Inside a robot joint this part closes the motor, holds the rotor's rear bearing and carries the brake and electronics. Datum: the housing's deck, z = 0, with z away from the motor; 0° points to the side link.

- Housing: bore Ø110; eight M4 threads on Ø127, the first at 22.5°; room for Ø138.
- Bearing: Ø47 × 7, from z = −1.5 to 5.5, then a wave washer that gives 30 N in a 1 mm gap.
- Shaft: Ø35 from the bearing to z = 8, where the brake's hub begins, Ø39.
- Brake: Ø92, 3.5 N m, seated at z = 8, centred by a Ø47 recess 1.3 mm deep; three M4 screws on Ø83, the first at 60°.
- Posts with M3 studs 5 mm long, feet at z = 6: six on Ø132 from 30°, three on Ø114 from 45°.
- Wires rise past it at 0°, 56 mm or more from the axis, in a bundle up to 18 mm wide. The motor's leads rise at 135°, 49.5 mm out.
- Dry, sealed room. 2,000 a year.

Everything that must be concentric here is round: the spigot in the housing, the bearing's seat and the brake's pilot. So the plate is turned from 6061, then drilled and notched.

A 1.5 mm spigot of Ø109.98 centres it in the housing's bore. The bearing's seat is Ø47.02, which lets the outer ring slide under the washer's 30 N. A web 2.5 mm thick backs the washer, with a Ø41 hole for the shaft.

The flange is 6 mm thick, enough for the posts' 5 mm studs. Under the brake it rises to 8 mm; with the spigot that gives its M4 screws 9.5 mm of thread. A 1 mm pilot enters the brake's recess.

Two notches, 18 mm wide and open to the rim, let the wires through at 0° and 135°. Both lie midway between two M4 screws, so neither costs a fixing. The second cuts 1 mm into the brake's boss, which still seats the brake all round otherwise.

The model, in CadQuery:

```python
"""Shoulder rear plate. Here z = 0 is the joint module's origin, and the housing's deck lies at z = 25."""

import cadquery as cq

CLEARANCE = {3: 3.4, 4: 4.5, 5: 5.5}
LEAD_IN = 0.5
SLIP = 0.04
BEARING_WIDE = 7
PLATE_SPIGOT = 1.5
PLATE_RIM = 6
PLATE_BOSS = 8
WASHER_GAP = 1
BRAKE_PILOT = 1
CLOSE_FIT = 0.02
BOARD_POST_ANGLE = 45
BRAKE_SCREW_ANGLE = 60

# axes 1 and 2
mouth, bulkhead = 82, 6
cap_screws, cap_circle = 6, 132
ribs, rib_circle = 8, 127
wire_way = 18
spline_wide, race_wide, hat_thick = 14, 24, 3.5
seal_wide, bearing_d = 7, 47
stator_d, stack, coil_end, yoke, lead_angle = 110, 32, 8, 4.5, 135
brake_d, small_m = 92, 4
board_circle = 114

gear_face = -mouth + seal_wide
race_face = gear_face + spline_wide
hat_face = race_face + race_wide
gear_seat = hat_face + hat_thick
motor_floor = gear_seat + bulkhead
stack_from = motor_floor + 1.5 + coil_end
stack_to = stack_from + stack
deck = stack_to + coil_end + 3
rear_bearing = deck - PLATE_SPIGOT
rear_r = cap_circle / 2 + 3
lead_r = stator_d / 2 - yoke - 1
post_foot = deck + PLATE_RIM
brake_foot = deck + PLATE_BOSS
brake_circle = brake_d - 2 * small_m - 1


def rear_plate_section():
    seat, spigot, boss, pilot = (bearing_d + CLOSE_FIT) / 2, (stator_d - CLOSE_FIT) / 2, brake_d / 2, (bearing_d - SLIP) / 2
    floor, bore = rear_bearing + BEARING_WIDE + WASHER_GAP, bearing_d / 2 - 3
    top = brake_foot + BRAKE_PILOT
    return [
        (seat, rear_bearing + LEAD_IN), (seat + LEAD_IN, rear_bearing),
        (spigot - 0.3, rear_bearing), (spigot, rear_bearing + 0.3), (spigot, deck),
        (rear_r - LEAD_IN, deck), (rear_r, deck + LEAD_IN), (rear_r, post_foot),
        (boss, post_foot), (boss, brake_foot), (pilot, brake_foot),
        (pilot, top - 0.3), (pilot - 0.3, top), (bore, top), (bore, floor), (seat, floor),
    ]


def plate_notches():
    """Angle, inner end's centre and width of the notches for the bus wires and the motor leads, each midway between two screws."""
    return [(0, stator_d / 2 + 1 + wire_way / 2, wire_way), (lead_angle, lead_r + wire_way / 2 - 4.5, wire_way)]


def holes(circle, count, start, d):
    """Round cutters on a pitch circle, through the whole plate."""
    return (
        cq.Workplane("XY", origin=(0, 0, rear_bearing))
        .polarArray(circle / 2, start, 360, count)
        .circle(d / 2)
        .extrude(PLATE_BOSS + PLATE_SPIGOT)
    )


plate = (
    cq.Workplane("XZ")
    .polyline(rear_plate_section())
    .close()
    .revolve(360, (0, 0, 0), (0, 1, 0))
    .cut(holes(rib_circle, ribs, 180 / ribs, CLEARANCE[small_m]))
    .cut(holes(cap_circle, cap_screws, 180 / cap_screws, 3))
    .cut(holes(board_circle, 3, BOARD_POST_ANGLE, 3))
    .cut(holes(brake_circle, 3, BRAKE_SCREW_ANGLE, small_m))
)

for angle, r, wide in plate_notches():
    notch = (
        cq.Workplane("XY", origin=(0, 0, rear_bearing))
        .polarArray(r + 15, angle, 360, 1)
        .slot2D(30 + wide, wide)
        .extrude(PLATE_BOSS + PLATE_SPIGOT)
    )
    plate = plate.cut(notch)

result = plate
```
